Four of these carry a hand-pushed trolley inside a folded steel track, so 600 are needed a year. Taking the track's centre plane as datum, the running lip is flat from 11 to 27 mm and the side wall begins at 31 mm. The axle's centre is 47 mm above the lip, and the roof is 97 mm above it. The wheel turns on a sealed 6201 ball bearing (12 × 32 × 10 mm), which lies from 12 to 22 mm; the axle has a collar of 16 or 18 mm on its inner side. Each wheel carries 0.94 kN, or 1.9 kN when a twisted track leaves only two in contact. The track may hold cutting dust.

The axle height fixes the tread at 94 mm, which leaves 3 mm under the roof for a welded track's scatter. I make the wheel 15.5 mm wide, from 10.5 to 26 mm, so it ends 1 mm before the lip starts to bend. Chamfers of 1 mm keep its edges from cutting into the lip.

I turn it from 42CrMo4. About 13.5 mm of tread touches the lip, and 0.94 kN then gives a line-contact pressure of about 230 MPa, or 330 MPa at 1.9 kN.

The bearing presses into a 31.98 mm bore against a 1.5 mm lip on the inner side. That lip is open to 28 mm, clear of the axle collar. A 33.7 × 1.3 mm groove on the outer side takes a circlip. Tread, bearing seat and groove are turned in one chucking, so the wheel runs true.

The model, in CadQuery:

```python
"""Wheel. Its inner face lies on z = 0, 10.5 mm from the track's centre plane; z points outward, to the side wall."""

import cadquery as cq

BEARING_GRIP = 0.02
WHEEL_D = 94
WHEEL_W = 15.5
WHEEL_LIP = 1.5
BALL_OD = 32
BALL_W = 10


def disc(d, z0, z1):
    return cq.Workplane("XY", origin=(0, 0, z0)).circle(d / 2).extrude(z1 - z0)


WHEEL_GROOVE = (33.7, 1.3)  # DIN 472, 32 x 1.2

result = (
    disc(WHEEL_D, 0, WHEEL_W)
    .edges("%CIRCLE")
    .chamfer(1)
    .cut(disc(BALL_OD - 4, 0, WHEEL_LIP))
    .cut(disc(BALL_OD - BEARING_GRIP, WHEEL_LIP, WHEEL_W))
    .cut(disc(WHEEL_GROOVE[0], WHEEL_LIP + BALL_W, WHEEL_LIP + BALL_W + WHEEL_GROOVE[1]))
    .faces(">Z")
    .edges(cq.selectors.RadiusNthSelector(0))
    .chamfer(0.5)
)
```
